At the tail of a banjo, the post that holds the strings is bolted down through a metal boss. This part ties that bolt to the wooden rim. Datum: the boss's underside, where it meets the line of the rim's outer face.

- Rim: upright, outer radius 136 mm, ending 26 mm below the datum.
- Bolt: M4, from below, axis 13.4 mm out from the rim.
- An 8 mm threaded rod comes out of the rim 15 mm below the datum. Its nut, 13 mm across flats, must clamp this part to the rim and stay within reach of a socket.
- The strings lift the bolt with about 61 N, constantly.
- A wooden wall stands 25 mm out from the rim.
- Hidden from view, but in damp air.
- One to an instrument, 2,000 a year.

Two faces at right angles, each with a fastener already there, ask for a plain angle. It is 2 mm steel sheet, 16 mm wide, laser-cut, bent once, tumbled and nickel-plated against damp.

The upper leg reaches 19.5 mm out, which leaves 3.6 mm of metal beyond the 5 mm bolt hole and 5.5 mm to the wall. The other leg hangs 25 mm down the rim and ends 1 mm above its lower edge. Its 9 mm hole gives the rod 1 mm of play, so the bracket can settle against the boss before the nut is tightened. The width just backs the nut across its corners.

At the bend the lifting force has a lever of 11.4 mm: 61 x 11.4 = 700 N·mm on 10.7 mm³, or 65 MPa, modest for mild steel. Both holes lie far enough from the bend to be cut in the flat.

CAD program (OpenSCAD, mm):

```openscad
// Tail bracket.

$fn = 96;

WAIST_R = 136;
HOOP_R = 145.4;
FLANGE_Z = -35;
SLEEVE_H = 10;
BOSS_HOLE = 5;
ROD_Z = [-25.5, -60];
BRACKET_Z = FLANGE_Z - SLEEVE_H;
POST_D = 8;
POST_Y = -HOOP_R - POST_D / 2;

CORNER_R = 2;
eps = 0.01;

function arc(c, r, from, to, n = $fn / 4) =
    [for (i = [0:n]) let (a = from + (to - from) * i / n) c + r * [cos(a), sin(a)]];

// What a fillet takes off a corner at the origin, with the plate towards -x and -y.
module corner(r) {
    translate([-r, -r])
        difference() {
            square(r + eps);
            circle(r);
        }
}

// An angle on the rim, under the boss.
module make_bracket(t, width, reach, drop, eye, eye_d, holes, hole_d) {
    bend = [2 * t, -2 * t];

    difference() {
        rotate([90, 0, 90])
            linear_extrude(width, center = true)
                polygon(concat(
                    [[reach, -t], [reach, 0]],
                    arc(bend, 2 * t, 90, 180),
                    [[0, -drop], [t, -drop]],
                    arc(bend, t, 180, 90)
                ));

        for (m = [0, 1])
            mirror([m, 0, 0]) {
                translate([width / 2, reach, -t - eps])
                    linear_extrude(t + 2 * eps)
                        corner(CORNER_R);
                translate([width / 2, -eps, -drop])
                    rotate([-90, 0, 0])
                        linear_extrude(t + 2 * eps)
                            corner(CORNER_R);
            }

        translate([0, eye, -t - eps])
            cylinder(d = eye_d, h = t + 2 * eps);

        for (p = holes)
            translate([p[0], -eps, -p[1]])
                rotate([-90, 0, 0])
                    cylinder(d = hole_d, h = t + 2 * eps);
    }
}

make_bracket(
    t = 2,
    width = 16,
    reach = 19.5,
    drop = 25,
    eye = -POST_Y - WAIST_R,
    eye_d = BOSS_HOLE,
    holes = [[0, BRACKET_Z - ROD_Z[1]]],
    hole_d = 9
);
```
